Upper body of a small ducted quadcopter, silver, 100,000 a year. Datum: ground under the rotors' middle; x left, y aft, z up (mm).

- Continue four 62 mm rotor bores at (±48.5, ±35.5) upward from z 27, with smooth air inlets. The lower body's rim is at z 31.85, radius 37.3; aft of y 50.3 it falls from x ±29.9 inward, to z 28.9 at x ±22.5 and z 28.35 at x ±19.
- Cover a board 28 wide, y −27.5 to 44, z 32; from y 24 aft it narrows, to a width of 25.4 at y 44.
- Screws of 1.4 mm rise from seats at z 26.8: (±70.5, −61.7), (±70.5, 9.3), (±33.5, ±66.2), (±39, 0). The last pair has 3 mm sockets, z 27.9 to 30.
- Guide a 10 mm button at (0, −23.2), flange top z 55.5, key aft.
- Rotor guards: 1.6 mm pegs at (±50.6, 0), reaching z 30.8; skirts of inner radius 36.7 down to z 31.9, from y 0 round the outside to 122.5° from outward; 3 mm barbs pass at radius 36.35, 10° and 107° from outward, away from y 0.
- Nose cover: joint at y −29.6 on the back, and from z 61.8 down each flank to y −11, z 38.6, then forward through y −18, z 35.4 and y −26, z 32.5 to y −36.3, z 30.7; tongues at x ±9.4, top z 59.8, barbs facing forward at y −21.9.
- Leave room for the camera and the cheeks, its side covers, which reach x ±16.3 and aft to y −36.4.
- Openings: tail display 11 x 5.5, z 41; flank grille plugs 13.6 x 5.2 at (±14.4, 39.7, 36.1).

One piece has to join four inlets, a fuselage back and many small fits, so I mould it in ABS and paint it silver. Walls are 1.1 mm, which keeps a part this wide light.

Each bore's wall flares into a lip 5.4 mm wide. It rises 3 mm round the outer side, and flattens toward the waist, where a cove blends it into the flank. Left plain, lip and bore would meet in a sharp edge, which turns the air by about 40°, and by over 60° near the tail. So a round leads from one into the other, nowhere tighter than a radius of 2 mm. The underside follows it, so that the wall does not thin there.

Ten bosses end at z 27.9, and a 4 mm screw from the seat at z 26.8 gets 2.9 mm of thread. The two bosses at x ±39 reach down into the sockets and locate the shell before any screw goes in.

A collar down to z 56 guides the button with 0.15 mm of play a side, and has a keyway at the rear. Two ribs, 1.2 mm thick, hang under the back for the nose cover's tongues. Small flats on the lips let the guards' barbs slide past.

The bosses and lips draw vertically. The nose notch, the display window and the two grille windows need slides.

The part in CadQuery (millimetres):

```python
"""Shell. The silver upper half: duct lips, shoulders and the back behind the seam."""

import math
import cadquery as cq

WALL = 1.1
DRAFT = 1
RIB_DRAFT = 0.6
GAP = 0.1
PILOT_D = 1.1
BOSS_D = 3.3
ROTOR_X, ROTOR_Y = 48.5, 35.5
QUARTERS = [(1, -1), (-1, -1), (-1, 1), (1, 1)]  # front left, front right, rear right, rear left
BORE_R, DUCT_R, LIP_R = 31, 37.3, 36.6
SPLIT_Z = 27  # hull and shell meet here in the bores
LIP_Z, LIP_WIDTH = 33, 5.4
LIP_ROUND = (1.4, 1.45)  # from bore to lip, nowhere tighter than a radius of 2: its width, and its reach down the bore's wall
RIM_Z = LIP_Z - WALL - 0.05
RING_SCREW_R, RING_SEAT_Z = 34.2, 26.8
RING_SCREWS = [(-1, -50), (-1, -116), (1, 50), (1, -116)]  # front or rear duct, angle
WING_SCREW_X = 39
SHOULDER = [(90, 30, 3, 0), (105, 29.7, 3, 0.07), (120, 29.3, 2.6, 0.32), (132, 29, 1.9, 0.55), (145, 28.8, 1.4, 0.72), (160, 28.7, 0.9, 0.85), (180, 28.7, 0.6, 0.9)]
FRONT_GUSSET = [SHOULDER[-1], (200, 28.8, 3, 0.3), (215, 29.2, 3.9, 0.01), (228, 29.7, 3.35, 0), (240, 30, 3, 0)]
REAR_GUSSET = [SHOULDER[-1], (200, 28.6, 0.6, 0.5), (215, 28.6, 0.9, 0.08), (222, 28.7, 1.2, 0.02), (231, 29.4, 2.3, 0), (240, 30, 3, 0)]
DECK_REACH = 53
BLEND = [(-12, 0.8), (-8, 2.6), (-4, 4), (0, 4.6), (4, 4.6), (8, 4.3), (12, 3.8), (16, 3.2), (20, 2.5), (24, 1.7), (28, 0.9)]  # between shoulder and flank: y, leg
GUSSET_Y = -61
BAY_X, BAY_Y = 16.4, -52  # the opening for cheeks and camera
TAIL_Y, TAIL_Z = 62.3, 29
TAIL_HORN = [(16, TAIL_Y), (19, 57.8)]
FUSELAGE = [(-70, 13.5, 11.7, 65.6, 66.9), (-48, 15.1, 13, 63.9, 65.7), (-29, 16.2, 14, 61.8, 64), (-10, 16.6, 13.9, 59.9, 62.3),
            (10, 16.4, 13.2, 57.5, 59.9), (32, 15.4, 12.1, 54.4, 56.6), (48, 14.3, 11.1, 52.1, 54), (66, 13.1, 10, 49.5, 51.1)]
EDGE_R = 1.6
TAIL_SLOPE = 19
SEAM_Y = -29.6
SEAM = [(SEAM_Y, 70), (SEAM_Y, 61.8), (-11, 38.6), (-18, 35.4), (-26, 32.5)]  # y, z
SEAM_GAP = 0.3
TONGUE_X = 9.4
TONGUE_Z = 59.8
TONGUE_W = 3
KEEPER_Y, KEEPER_T = -22, 1.2  # the ribs under the shell's back, behind which the tongues catch
BUTTON_Y = -23.2
BUTTON_Z = 63.8
BUTTON_D = 10
COLLAR_Z = 56
COLLAR_PLAY = 0.3
FLANGE_PLAY = 0.5  # over the flange, so that no stack of tolerances holds the switch down
FLANGE_Z = COLLAR_Z - FLANGE_PLAY
GRILLE_AT, GRILLE_YAW, GRILLE_LEAN = (14.4, 39.7, 36.1), 4, 8.4
GRILLE_PLUG = (13.6, 5.2)
DISPLAY_Z = 41
DISPLAY_WINDOW = (11, 5.5)
CAGE_R = 37.9
CAGE_START = -122.5
PEG_X = 50.6
PEG_D = 1.6
PEG_L = 2.2
CLIP_ANGLES = (-107, -10)
CATCH_W = 3
BARB = 1
CHEEK_REAR_Y = -36.4


def block(x, y, z):
    """A box between two values on each axis, the lower one first."""
    return cq.Workplane("XY", origin=(x[0], y[0], z[0])).box(x[1] - x[0], y[1] - y[0], z[1] - z[0], centered=False)


def pin(at, diameter, start, end):
    """A round boss or core pin along z, of that diameter at its start and narrowing by the draft."""
    length = abs(end - start)
    way = cq.Vector(0, 0, 1 if end > start else -1)
    return cq.Solid.makeCone(diameter / 2, diameter / 2 - length * slope(RIB_DRAFT), length, cq.Vector(*at, start), way)


def pilot(depth):
    """The cored hole for a thread-forming screw, with its lead-in."""
    radius = PILOT_D / 2
    outline = [(0, 0), (radius + 0.25, 0), (radius, 0.25), (radius, depth), (0, depth)]
    return cq.Workplane("XZ").polyline(outline).close().revolve(360, (0, 0, 0), (0, 1, 0))


def slope(angle):
    return math.tan(math.radians(angle))


def polar(radius, angle):
    return radius * math.cos(math.radians(angle)), radius * math.sin(math.radians(angle))


def by_duct(side, end, radius, angle):
    """A place in plan, given about the axis of one duct."""
    u, v = polar(radius, angle)
    return side * (ROTOR_X + u), end * (ROTOR_Y - v)


def duct_frame(side, end, angle):
    """The frame on a duct's axis whose X points along that angle."""
    u, v = polar(1, angle)
    return cq.Location(cq.Plane(cq.Vector(side * ROTOR_X, end * ROTOR_Y, 0), cq.Vector(side * u, -end * v, 0), cq.Vector(0, 0, 1)))


def eased(rows, at):
    """The row at that place, on curves through the rows that level out at both ends and never overshoot."""
    rates = [[(v - u) / (b[0] - a[0]) for u, v in zip(a, b)] for a, b in zip(rows, rows[1:])]
    level = [0] * len(rows[0])
    slopes = [level, *([2 * p * q / (p + q) if p * q > 0 else 0 for p, q in zip(a, b)] for a, b in zip(rates, rates[1:])), level]
    k = max(i for i in range(len(rows) - 1) if rows[i][0] <= at)
    h = rows[k + 1][0] - rows[k][0]
    t = (at - rows[k][0]) / h
    return [(1 + 2 * t) * (1 - t) ** 2 * a + t * (1 - t) ** 2 * h * p + t * t * (3 - 2 * t) * b + t * t * (t - 1) * h * q
            for a, b, p, q in zip(rows[k], rows[k + 1], slopes[k], slopes[k + 1])][1:]


SIDES = (1, -1)
FAR = 100


def fuselage_section(y, waist, top, edge, crown, inset=0, low=TAIL_Z):
    """Leaning flanks under a crowned back."""
    foot = waist + (waist - top) * (LIP_Z - low) / (edge - LIP_Z) - inset
    top, edge, crown = top - inset * 0.9, edge - inset * 0.85, crown - inset
    outline = (
        cq.Workplane("XZ", origin=(0, y, 0))
        .moveTo(-top, edge)
        .lineTo(-foot, low)
        .lineTo(foot, low)
        .lineTo(top, edge)
        .threePointArc((0, crown), (-top, edge))
        .close()
    )
    face = cq.Face.makeFromWires(outline.val())
    shoulders = [vertex for vertex in face.Vertices() if vertex.Z > LIP_Z]
    return face.fillet2D(max(EDGE_R - inset, 0.4), shoulders).outerWire()


def tail_plane(inset=0):
    """The sloping tail face; its Z points out of the craft."""
    out = cq.Vector(0, *polar(1, TAIL_SLOPE))
    return cq.Plane(cq.Vector(0, TAIL_Y, TAIL_Z) - out * inset, cq.Vector(-1, 0, 0), out)


def fuselage(inset=0):
    """The upper body from nose to tail, or with an inset the room in it."""
    sections = [fuselage_section(*row, inset, TAIL_Z - 4 * bool(inset)) for row in FUSELAGE]
    beyond = cq.Workplane(tail_plane(inset)).rect(2 * FAR, 2 * FAR).extrude(FAR)
    body = cq.Workplane(obj=cq.Solid.makeLoft(sections)).cut(beyond)
    if not inset:
        body = body.faces(">Y").edges("not <Z").fillet(0.9)
    return body


def deck_height(radius, edge, lip, rise, inset=0):
    left = max(1 - (radius - BORE_R - GAP) / LIP_WIDTH, 0)
    return edge + lip * (1 - left ** 2) + rise * (radius - BORE_R - GAP) - inset * math.hypot(1, rise + 2 * lip * left / LIP_WIDTH)


def deck_section(angle, edge, lip, rise, inset):
    """A radial cut through the deck: the bore's wall, the lip that flares from it in a round, and the slope toward the fuselage."""
    start, low = BORE_R + GAP + inset, SPLIT_Z - inset
    width, depth = LIP_ROUND
    radii = [start + width, *(BORE_R + step for step in (2.9, 3.8, 4.7, 5.5, 6.4, 8, 11, 16)), DECK_REACH]
    top = cq.Edge.makeSpline([cq.Vector(r, deck_height(r, edge, lip, rise, inset)) for r in radii], parameters=radii)
    foot, bend, along = cq.Vector(start - GAP, low), top.startPoint(), top.tangentAt(0)
    corner = bend - along * (width / along.x)  # where wall and lip would meet without the round
    spring = corner + (foot - corner).normalized() * depth
    straight = cq.Wire.makePolygon([top.endPoint(), cq.Vector(DECK_REACH, low), foot, spring])
    bow = cq.Edge.makeBezier([spring, spring + (corner - spring) * 0.6, bend + (corner - bend) * 0.6, bend])
    plane = cq.Plane(cq.Vector(0, 0, 0), cq.Vector(*polar(1, angle)), cq.Vector(*polar(1, angle - 90)))
    return cq.Wire.assembleEdges([top, *straight.Edges(), bow]).moved(cq.Location(plane))


def deck_sector(rows, inset):
    count = round((rows[-1][0] - rows[0][0]) / 6)
    angles = [rows[0][0] + (rows[-1][0] - rows[0][0]) * k / count for k in range(count + 1)]
    return cq.Workplane(obj=cq.Solid.makeLoft([deck_section(angle, *eased(rows, angle), inset) for angle in angles]))


def deck(inset=0):
    """Lips, shoulder and gussets of the left side as one solid, or with an inset the room under them."""
    shared = (
        cq.Workplane(obj=deck_section(*FRONT_GUSSET[-1], inset))
        .toPending()
        .revolve(360 + SHOULDER[0][0] - FRONT_GUSSET[-1][0], (0, 0, 0), (0, 0, 1))
        .union(deck_sector(SHOULDER, inset))
    )
    quarter = block((11 - inset, FAR), (-FAR, 0), (0, FAR))
    front, rear = [
        shared.union(deck_sector(gusset, inset)).translate((ROTOR_X, -ROTOR_Y, 0)).intersect(quarter)
        for gusset in (FRONT_GUSSET, REAR_GUSSET)
    ]
    return front.union(rear.mirror("XZ"))


def blend():
    """The cove between the left shoulder and the flank."""
    def on_deck(x, y):
        u, v = x - ROTOR_X, ROTOR_Y - math.hypot(y, 1.5)
        return cq.Vector(x, deck_height(math.hypot(u, v), *eased(SHOULDER, math.degrees(math.atan2(v, u)))))

    def on_flank(y, z):
        waist, top, edge, _ = eased(FUSELAGE, y)
        return cq.Vector(waist - (waist - top) * (z - LIP_Z) / (edge - LIP_Z), z)

    sections = []
    for y, leg in BLEND:
        root = on_flank(y, on_deck(BAY_X, y).y)
        high = on_flank(y, root.y + leg) - cq.Vector(0.25, 0)
        low = on_deck(root.x + leg * 0.9, y) - cq.Vector(0.1, 0.25)
        middle = root + cq.Vector(0.3, 0.15) * min(leg / 2 - 0.6, 1)
        section = cq.Workplane("XZ", origin=(0, y, 0)).bezier([high, middle, low]).lineTo(root.x - 1.5, root.y - 1.5).close()
        sections.append(section.val())
    return cq.Workplane(obj=cq.Solid.makeLoft(sections))


def pan_outline():
    """The left half of the craft's flat middle in plan: gussets, wings and the opening for the camera."""
    horn, notch = TAIL_HORN
    return [(0, BAY_Y), (BAY_X, BAY_Y), (BAY_X, GUSSET_Y), (29, GUSSET_Y), (ROTOR_X, -ROTOR_Y), (ROTOR_X + 6, 0),
            (ROTOR_X, ROTOR_Y), (29, notch[1]), notch, horn, (0, TAIL_Y)]


def nose_line(gap):
    """The nose cover's side in y and z, from the top of its seam round to the rear edge of the cheek, grown by the gap."""
    return [*((y + gap * (1.6 if k == 2 else k < 2), z - gap * (k > 1) / 3) for k, (y, z) in enumerate(SEAM)), (CHEEK_REAR_Y + GAP, 30.7 - gap / 3)]


SHELL_SCREWS = [by_duct(side, end, RING_SCREW_R, angle) for side in SIDES for end, angle in RING_SCREWS] + [(side * WING_SCREW_X, 0) for side in SIDES]
SHELL_BOSS_Z = RING_SEAT_Z + WALL
CLIP_FRAMES = [duct_frame(side, end, angle) for side, end in QUARTERS for angle in CLIP_ANGLES]


def nose_notch():
    """The shell's opening for the nose cover, which spares the button's collar."""
    return (
        cq.Workplane("YZ", origin=(-BAY_X - 0.6, 0, 0))
        .polyline([*nose_line(SEAM_GAP), (-40, 30.5), (-40, 70)])
        .close()
        .extrude(2 * (BAY_X + 0.6))
        .cut(block((-BUTTON_D * 0.75, BUTTON_D * 0.75), (SEAM_Y - 1.4, 0), (0, SEAM[1][1] + 0.2)))
    )


def grille_window():
    outline = cq.Sketch().rect(GRILLE_PLUG[0] + 0.35, GRILLE_PLUG[1] + 0.35).vertices().fillet(0.9)
    plane = cq.Plane(cq.Vector(0, 0, 0.3), cq.Vector(1, 0, 0), cq.Vector(0, 0, -1))
    return cq.Workplane(plane).placeSketch(outline).extrude(WALL + 0.7, taper=9)


def display_window():
    outline = cq.Sketch().rect(*DISPLAY_WINDOW).vertices().fillet(1)
    return cq.Workplane("XZ", origin=(0, TAIL_Y - 2, DISPLAY_Z)).placeSketch(outline).extrude(6, taper=DRAFT)


def upright(x, y):
    """Selects the upright edge of the wing's plan nearest to that place."""
    return cq.selectors.NearestToPointSelector((x, y, FAR / 2))


# The left wing: its plan, extruded and then trimmed to the deck
caged = by_duct(1, -1, DUCT_R, CAGE_START - 0.4)
cage = (
    cq.Workplane("XY")
    .polyline([(ROTOR_X, -ROTOR_Y), caged, (caged[0], -FAR), (FAR, -FAR), (FAR, FAR), (caged[0], FAR), (caged[0], -caged[1]), (ROTOR_X, ROTOR_Y)])
    .close()
    .extrude(FAR)
)
duct_plane = cq.Plane(cq.Vector(ROTOR_X, ROTOR_Y, 0), cq.Vector(-1, 0, 0), cq.Vector(0, 0, 1))
duct = (
    cq.Workplane(duct_plane)
    .circle(DUCT_R)
    .extrude(FAR)
    .cut(cage)
    .union(cq.Workplane(duct_plane).circle(LIP_R).extrude(FAR))
)
wing = (
    cq.Workplane("XY")
    .polyline(pan_outline())
    .close()
    .extrude(FAR)
    .edges("|Z")
    .edges(upright(*TAIL_HORN[0]))
    .fillet(1.5)
    .union(duct)
    .union(duct.mirror("XZ"))
)
wing = wing.edges("|Z").edges(upright(21, GUSSET_Y)).fillet(5)
wing = wing.edges("|Z").edges(upright(*TAIL_HORN[1])).fillet(2.5)
wing = wing.intersect(deck())

cove = blend()
part = fuselage().union(wing).union(wing.mirror("YZ")).union(cove).union(cove.mirror("YZ"))
part = part.cut(fuselage(WALL).cut(pin((0, BUTTON_Y), BUTTON_D + 2.2, BUTTON_Z, COLLAR_Z)))  # leaves a collar that guides the button
bosses = cq.Workplane("XY").newObject([pin(at, BOSS_D - 0.45, LIP_Z + 2, SHELL_BOSS_Z) for at in SHELL_SCREWS if at[0] > 0])
under = deck(WALL).cut(block((0, 13.4), (TAIL_Y - 4, FAR), (0, FAR))).cut(bosses)
part = part.cut(under).cut(under.mirror("YZ")).cut(block((-13.5, 13.5), (TAIL_Y - 5, FAR), (0, TAIL_Z)))

# Opening for the nose cover and the cheeks
part = part.cut(nose_notch())
part = part.cut(block((-BAY_X, BAY_X), (-FAR, CHEEK_REAR_Y + GAP), (0, FAR)))

# Button hole, with a keyway in its collar
part = part.cut(pin((0, BUTTON_Y), BUTTON_D + COLLAR_PLAY, FLANGE_Z, BUTTON_Z + 1))
key_y = BUTTON_Y + BUTTON_D / 2 + 0.5
part = part.cut(block((-0.75, 0.75), (key_y - 1.2, key_y + 1.2), (COLLAR_Z - 1, COLLAR_Z + 1.8)))
keeper = block((TONGUE_X - TONGUE_W / 2, TONGUE_X + TONGUE_W / 2), (KEEPER_Y - KEEPER_T, KEEPER_Y), (TONGUE_Z + GAP, TONGUE_Z + 1.9))
part = part.union(keeper).union(keeper.mirror("YZ"))

# Windows for the grilles and the charge display
for side in SIDES:
    part = part.cut(
        grille_window()
        .rotate((0, 0, 0), (1, 0, 0), 90 - GRILLE_LEAN)
        .rotate((0, 0, 0), (0, 0, 1), side * (90 + GRILLE_YAW))
        .translate((side * GRILLE_AT[0], *GRILLE_AT[1:]))
    )
part = part.cut(display_window())

# Pilots for the screws
hole = pilot(3.4).val()
part = part.cut(cq.Workplane("XY").newObject([hole.translate(cq.Vector(*at, SHELL_BOSS_Z)) for at in SHELL_SCREWS]))

# Flats on the lips, past which the cages' barbs slide, and sockets for their pegs
flat = block((DUCT_R - BARB + 0.05, CAGE_R), (-CATCH_W / 2 - 0.3, CATCH_W / 2 + 0.3), (SPLIT_Z, LIP_Z + 1)).val()
part = part.cut(cq.Workplane("XY").newObject([flat.moved(frame) for frame in CLIP_FRAMES]))
pegs = [(side * PEG_X, 0) for side in SIDES]
part = part.union(cq.Workplane("XY").newObject([pin(at, PEG_D + 1.8, RIM_Z + 0.5, LIP_Z - PEG_L - 0.3) for at in pegs]))
part = part.cut(cq.Workplane("XY", origin=(0, 0, LIP_Z - PEG_L - 1)).pushPoints(pegs).circle((PEG_D + 0.15) / 2).extrude(PEG_L + 2))

result = part
```
